A robot's hand-held panel needs its rear half. Zero is the panel's centre in the plane where it meets the front half; y points up, z toward the user.

The front half is 208 mm long, 111 mm wide above y 20 and 80 mm wide below y -6, with walls 3 mm thick. It has six bosses that end at z 0, cored for tapping screws 2.9 x 9.5 mm with 5.5 mm heads, at (±28, -88), (±44, 32) and (±44, 86). At least 6 mm of each screw must bite.

A key board, 64 x 108 mm, centred at y -27, must be held up with its underside at z 3.4. A key may be pressed with 10 N.

The cable plugs into the lower end: a nine-pole D-sub socket, body 31 x 12.5 mm, centred at z -7.5. Its two jack posts are 25 mm apart and 4.8 mm high, and stand on the outside of the wall; the connectors' flanges must mate 6.3 mm apart. 300 a year.

The socket sets the depth. Its body reaches down to z -13.75, so the floor lies at -15, and a 3 mm wall makes the shell 18 mm deep. The rounding inside, between floor and end wall, is only 1 mm, so it starts at z -14, below the body. One of 2 mm would keep the wall 3 mm thick round the edge, where it's now 2.6, but would catch the body's lower edge by 0.1 mm, and the socket wouldn't lie flat. ABS is moulded to the front half's outline with 1 degree of draft.

The flanges need 6.3 mm and the posts give 4.8, which leaves 1.5 mm for the wall. So the 3 mm wall is recessed from outside by 1.5 mm round the socket. This opening lies across the mould's draw and needs a slide, the only one.

Eight slim posts carry the board along both long edges. They're 18.4 mm tall and taper from 3.4 to about 2.8 mm. Even with its top free, one would buckle only above 45 N, against 10 N on a key.

Six pillars, 10 mm across, meet the front's bosses. Deep wells from outside leave 3 mm under the screw heads, so 6.5 mm of each screw bites.

CAD program (FreeCAD, mm):

```python
"""Pendant back. Its posts carry the key board"""

import math
import FreeCAD as App
import Part
from FreeCAD import Vector

UP, DOWN = Vector(0, 0, 1), Vector(0, 0, -1)
RIGHT = Vector(1, 0, 0)
SIDES = (-1, 1)


def sin(degrees):
    return math.sin(math.radians(degrees))


DSUB_POSTS = 25
DSUB_CUT = (19, 11)
DSUB_WALL, DSUB_RECESS = 1.5, (32, 12)  # a thicker wall is recessed, so that the flanges mate 6.3 apart
BOARD_T = 1.6
PENDANT_HALF, GRIP_HALF, PENDANT_L, SHOULDER_Y, WAIST_Y, CROWN = 55.5, 40, 208, 20, -6, 7
FRONT_H, BACK_H, SHELL, DRAFT = 12, 18, 3, 1  # depths
MAT_T = 4
KEYPAD_Z = FRONT_H - SHELL - MAT_T
KEYPAD_POSTS = [(x, y) for x in (-30, 30) for y in (-75, -42, -10, 22)]
SHELL_BOSSES = [(side * x, y) for side in SIDES for x, y in ((28, -88), (44, 32), (44, 86))]
PENDANT_SOCKET_Z = -7.5
# on the face that the jack posts stand on, z axis out of the pendant's end
SOCKET = App.Placement(Vector(0, -PENDANT_L / 2, 0), App.Rotation(RIGHT, DRAFT)) * App.Placement(
    Vector(0, SHELL - DSUB_WALL, PENDANT_SOCKET_Z), App.Rotation(RIGHT, 90)
)


def about(width, middle=0):
    return middle - width / 2, middle + width / 2


def rounds(d, points, way, length):
    """Cylinders that start at the points and run along `way`."""
    return [Part.makeCylinder(d / 2, length, Vector(*point), way) for point in points]


def pocket(size, radius, low, high):
    """A rounded rectangular cutter from z = low to z = high."""
    width, height = size
    box = Part.makeBox(width, height, high - low, Vector(-width / 2, -height / 2, low))
    return box.makeFillet(radius, [e for e in box.Edges if e.BoundBox.ZLength > (high - low) / 2])


def socket_holes(place, wall, recess):
    """Cutters for the panel cut-out of a D-sub, shell size E. They run 1 past both faces of the wall."""
    cutters = [pocket(DSUB_RECESS, 2.2, 0, recess + 1), pocket(DSUB_CUT, 2.2, -wall - 1, recess)]
    cutters += rounds(3.2, [(x, 0, recess) for x in about(DSUB_POSTS)], DOWN, recess + wall + 1)
    return [cutter.transformed(place.toMatrix()) for cutter in cutters]


def unit(degrees):
    return Vector(math.cos(math.radians(degrees)), math.sin(math.radians(degrees)), 0)


def pendant_plan(inset, taper, z):
    """The pendant's outline at height z, drawn in by `taper` all round."""
    end, head, grip = PENDANT_L / 2 - inset, PENDANT_HALF - inset, GRIP_HALF - inset
    slope = math.degrees(math.atan2(CROWN / 2, grip - 18))
    neck = math.degrees(math.atan2(head - grip, SHOULDER_Y - WAIST_Y))

    # corners of the right side: point, radius (negative if hollow), directions of the outward normal before and after
    corners = [
        (Vector(18, -end, 0), 20, -90, slope - 90),
        (Vector(grip, CROWN / 2 - end, 0), 10 - inset, slope - 90, 0),
        (Vector(grip, WAIST_Y + inset / 4, 0), -30, 0, -neck),
        (Vector(head, SHOULDER_Y + inset / 4, 0), 30, -neck, 0),
    ]
    right = []
    for corner, r, a, b in corners:
        centre = corner - (unit(a) + unit(b)) * (r / (1 + unit(a).dot(unit(b))))
        right.append((centre, r, a, b))

    # the crowned end and the rounding beside it
    crown_r = (head**2 + CROWN**2) / (2 * CROWN)
    r = 10 - inset
    x = head - r
    rise = math.sqrt((crown_r - r) ** 2 - x**2)
    tilt = math.degrees(math.atan2(rise, x))
    right.append((Vector(x, end - crown_r + rise, 0), r, 0, tilt))
    crown = (Vector(0, end - crown_r, 0), crown_r, tilt, 180 - tilt)
    left = [(Vector(-c.x, c.y, 0), r, 180 - b, 180 - a) for c, r, a, b in reversed(right)]

    arcs = [
        [c + unit(angle) * (r - taper) + Vector(0, 0, z) for angle in (a, (a + b) / 2, b)]
        for c, r, a, b in right + [crown] + left
    ]
    edges = []
    for before, arc in zip(arcs[-1:] + arcs, arcs):
        if before[2].distanceToPoint(arc[0]) > 1e-6:
            edges.append(Part.LineSegment(before[2], arc[0]).toShape())
        edges.append(Part.Arc(*arc).toShape())
    return Part.Wire(edges)


def pendant_body(inset, depth, rounding):
    """The back half of the pendant's shape, `inset` inside its skin: a wide head over a narrow grip, with crowned ends."""
    taper = depth * math.tan(math.radians(DRAFT))
    body = Part.makeLoft([pendant_plan(inset, 0, 0), pendant_plan(inset, taper, -depth)], True, True)
    return body.makeFillet(rounding - inset, [e for e in body.Edges if e.CenterOfMass.z < 0.01 - depth])


def bosses(d, points, way, length):
    """Moulded posts or wells, d across at the root."""
    return [Part.makeCone(d / 2, d / 2 - length * sin(DRAFT), length, Vector(*point), way) for point in points]


floor = SHELL - BACK_H
shell = pendant_body(0, BACK_H, 5)
shell = shell.cut(pendant_body(SHELL, BACK_H - SHELL, 4))  # rounded by 1 at the back's floor, clear of the socket's body
posts = bosses(10, [(x, y, floor) for x, y in SHELL_BOSSES], UP, -floor)
posts += bosses(3.4, [(x, y, floor) for x, y in KEYPAD_POSTS], UP, KEYPAD_Z - BOARD_T - floor)
shell = shell.multiFuse(posts).removeSplitter()

# the full circles on the floor are the roots of the posts
roots = [e for e in shell.Edges if len(e.Vertexes) == 1 and abs(e.CenterOfMass.z - floor) < 0.01]
shell = shell.makeFillet(0.8, roots)

for cutter in rounds(3.3, [(x, y, 0) for x, y in SHELL_BOSSES], DOWN, BACK_H):
    shell = shell.cut(cutter)
for cutter in bosses(6.8, [(x, y, -BACK_H) for x, y in SHELL_BOSSES], UP, -floor):
    shell = shell.cut(cutter)
for cutter in socket_holes(SOCKET, DSUB_WALL, SHELL - DSUB_WALL):
    shell = shell.cut(cutter)

result = shell.removeSplitter()
Part.show(result)
```
